- A fixed post in the middle of a robot arm's shoulder. It holds a toothed pulley still while the arm turns round it, and leads wires up.
- Datum: seat on the turret floor z = 0, post axis.
- Seat: recess 36 mm across and 1 deep, with four screw holes for M3 on a 27 mm circle at 45°, reached from below.
- Turning parts surround it with a 17 mm bore from z = 10 to 83.5.
- Pulley: from z = 92.5 to 104, belt centred at 97.5. It is set at any angle at assembly and must then hold 12 N m without play. The belt pulls sideways with about 290 N.
- A cover closes the space at z = 118.
- Wires: a 2 mm bundle, in at the foot from one side, out at the top.
- High vacuum, 80 °C bake; 300 a year.

The 17 mm bore allows a 16 mm post, and the wires get an 8 mm hole through it. At the foot the bending is 290 N × 91.5 mm = 26.5 N m. The bore has already widened to 10 mm there, which leaves a section modulus of 341 mm³. That makes 78 MPa, well inside what 304 bears.

A key would fix the pulley's angle and add play. Instead the top is a 1:12 cone, which locks itself at whatever angle the belt needs. An M15 × 1 thread above it takes the nut that draws the pulley on. The thread ends at z = 110.8, under the cover.

The foot is 35.9 mm across and 6 thick, with four M3 threads. A channel 7 mm wide and 4.5 high lets the wires in from one side, and the bore flares to 16 mm there, so they turn upward without a sharp edge. All but the channel and the M3 holes is turned in line, which keeps the cone true to the foot.

The model, in build123d:

```python
"""Shoulder shaft."""

import math
from build123d import *

WIRE_BORE = 8
TAPER = 12
STEM_NUT = (15, 1, 25, 6.5)
TURRET_FLOOR = 537
UPPER_Z = (617, 656)
ARM_BELT_DROP = 22.5
STEM_D, STEM_FOOT, STEM_CIRCLE = 16, (36, 6), 27  # the post's diameter; its foot, across and thick; the circle of its screws
STEM_THREAD = 6.8
STEM_CHANNEL = (7, 4.5)
RIM_T = 1.5
NARROW_FACE = 10
HIGH = (Align.CENTER, Align.CENTER, Align.MAX)
FLIP = Rot(180, 0, 0)
CUT = Mode.SUBTRACT


def circle(d, count, start=0):
    return [(d / 2 * math.cos(a), d / 2 * math.sin(a)) for a in (math.radians(start + 360 * k / count) for k in range(count))]


def below(points, z):
    return [Pos(x, y, z) * FLIP for x, y in points]


def turned(profile, zero=0, mode=Mode.ADD):
    """Revolves (diameter, height) about z; a third size is the radius of that corner. The height zero becomes z = 0."""
    with BuildSketch(Plane.XZ, mode=Mode.PRIVATE) as section:
        Polygon(*[(d / 2, z - zero) for d, z, *_ in profile], align=None)
        for d, z, r in (corner for corner in profile if len(corner) > 2):
            fillet(section.vertices().sort_by_distance((d / 2, z - zero))[0], r)
    revolve(section.sketch, Axis.Z, mode=mode)


def slab(outline, z0, z1, mode=Mode.ADD):
    extrude(outline.moved(Pos(0, 0, z0)), z1 - z0, dir=(0, 0, 1), mode=mode)


def oblong(x, y, r=0):
    with BuildSketch(mode=Mode.PRIVATE) as outline:
        with Locations((sum(x) / 2, sum(y) / 2)):
            Rectangle(x[1] - x[0], y[1] - y[0])
        if r:
            fillet(outline.vertices(), r)
    return outline.sketch


def bar(x, y, z, r=0, mode=Mode.ADD):
    slab(oblong(x, y, r), *z, mode=mode)


def span(width, middle=0):
    return (middle - width / 2, middle + width / 2)


def drill(mouths, d, depth):
    with Locations(*mouths):
        Cylinder(d / 2, depth, align=HIGH, mode=CUT)


def cone_end(d, seat, nut_z, top, nut):
    """The outline of a shaft's end: a cone from the diameter d at the height seat, a relief, and the thread of its nut."""
    m, pitch = nut[:2]
    run_out, relief = nut_z - 2 * pitch, m - 1.5 * pitch
    return [(d, seat), (d - (run_out - seat) / TAPER, run_out), (relief, run_out), (relief, nut_z), (m, nut_z), (m, top - 0.6), (m - 1.2, top)]


STEM_SCREWS = circle(STEM_CIRCLE, 4, 45)


def stem_nut_z(belt_z):
    return belt_z + NARROW_FACE / 2 + RIM_T


SHOULDER_STEM = UPPER_Z[1] - ARM_BELT_DROP - (TURRET_FLOOR - 1)
belt_z = SHOULDER_STEM

(foot, foot_h), nut = STEM_FOOT, stem_nut_z(belt_z)
top = nut + STEM_THREAD
with BuildPart() as stem:
    turned([(WIRE_BORE + 8, 0), (foot - 0.1, 0), (foot - 0.1, foot_h), (STEM_D, foot_h), *cone_end(STEM_D, belt_z - NARROW_FACE / 2, nut, top, STEM_NUT),
            (WIRE_BORE + 1.6, top), (WIRE_BORE, top - 1.4), (WIRE_BORE, foot_h + 1), (WIRE_BORE + 8, foot_h - 3)])
    bar((-foot, 0), span(STEM_CHANNEL[0]), (0, STEM_CHANNEL[1]), mode=CUT)
    drill(below(STEM_SCREWS, 0), 3, foot_h)

result = stem.part
```
